- Visible cap over the end of a steel plate that pokes out under the tiller of a walk-along forklift. It hides the edge and keeps shins off it.
- Datum: truck centre x = 0, floor z = 0, front toward -y.
- Plate end: 92 wide, from z = 334 to 354, front edge at y = -260. Its top is free for fixings from y = -260 to -240.
- It shows through an opening in the bodywork that is 120 wide up to z = 366.
- Below, a bumper's top face lies at z = 330. Above, the tiller's disc turns with its underside at z = 376.
- It is fitted from the front, before the disc goes on. Loads are kicks only.
- 200 yearly; colour to match the tiller.

A kicked, coloured cover suggests a tough plastic shell: ABS, with walls of 2.5 mm. The piece is small enough for a simple injection tool, and colour in the plastic saves painting.

It is 116 wide, which leaves 2 mm a side in the opening, and 54 deep. It stands from z = 332 to 371, clear of the bumper and 5 mm under the turning disc. The upper edges are rounded to 8.

The plate enters through a slot in the rear wall. The slot runs out at the lower edge, so the tool opens straight, without a slide; the outer walls have 2° of draft and the slot 3°.

Two wells at x = ±30 lead down to the plate, where 2.5 mm floors rest on it. M5 screws sit deep in them, out of a shin's way.

CAD program (FreeCAD, mm):

```python
"""Foot cover."""

import math
import FreeCAD as App
import Part
from FreeCAD import Vector

CLEAR = {3: 3.4, 4: 4.5, 5: 5.5, 6: 6.6, 8: 9, 10: 11, 12: 13.5, 16: 17.5}  # clearance holes
DRIVE_PLATE_Z = 334
DRIVE_PLATE_T = 20
DRIVE_TOP = DRIVE_PLATE_Z + DRIVE_PLATE_T
HOOD_Z0 = 331
SHELL, DRAFT = 2.5, 1  # mouldings
COVER_TOP = 371
FOOT_COVER_SCREWS = [(-30, -250), (30, -250)]


def oblong(x0, x1, y0, y1, z, r=0):
    """A rectangular wire at height z, its corners rounded by r."""
    if not r:
        return Part.makePolygon([Vector(x0, y0, z), Vector(x1, y0, z), Vector(x1, y1, z), Vector(x0, y1, z), Vector(x0, y0, z)])
    centres = [(x1 - r, y0 + r, -90), (x1 - r, y1 - r, 0), (x0 + r, y1 - r, 90), (x0 + r, y0 + r, 180)]
    runs = []
    for x, y, start in centres:
        angles = [math.radians(start + turn) for turn in (0, 45, 90)]
        runs.append([Vector(x + r * math.cos(a), y + r * math.sin(a), z) for a in angles])
    edges = []
    for k, run in enumerate(runs):
        edges.append(Part.Arc(*run).toShape())
        edges.append(Part.LineSegment(run[2], runs[(k + 1) % 4][0]).toShape())
    return Part.Wire(edges)


def tapered(x0, x1, y0, y1, z, height, taper, r=0):
    """A block that narrows upwards by its taper on every side."""
    d = height * math.tan(math.radians(taper))
    bottom = oblong(x0, x1, y0, y1, z, r)
    top = oblong(x0 + d, x1 - d, y0 + d, y1 - d, z + height, r - d if r else 0)
    return Part.makeLoft([bottom, top], True, True)


def cones(d, spots, z, length):
    """Moulded bosses or recesses that narrow by their draft from z down."""
    r = d / 2 - length * math.tan(math.radians(DRAFT))
    return [Part.makeCone(d / 2, r, length, Vector(x, y, z), Vector(0, 0, -1)) for x, y in spots]


def foot_cover_hull(wall=0):
    hull = tapered(wall - 58, 58 - wall, wall - 290, -236 - wall, HOOD_Z0 + 1, COVER_TOP - HOOD_Z0 - 1 - wall, 2 * DRAFT, 14 - wall)
    top_edges = [e for e in hull.Edges if e.CenterOfMass.z > COVER_TOP - wall - 0.01]
    hull = hull.makeFillet(8 - wall, top_edges)
    return hull.cut(cones(10 + 2 * wall, FOOT_COVER_SCREWS, COVER_TOP, COVER_TOP - DRIVE_TOP - SHELL + wall))


cover = foot_cover_hull().cut(foot_cover_hull(SHELL))
cover = cover.cut(tapered(-49, 49, -256, -220, HOOD_Z0, DRIVE_TOP - HOOD_Z0, 3 * DRAFT))  # the drive plate's nose
cover = cover.cut([Part.makeCylinder(CLEAR[5] / 2, 100, Vector(x, y, 300)) for x, y in FOOT_COVER_SCREWS])

result = cover.removeSplitter()
Part.show(result)
```
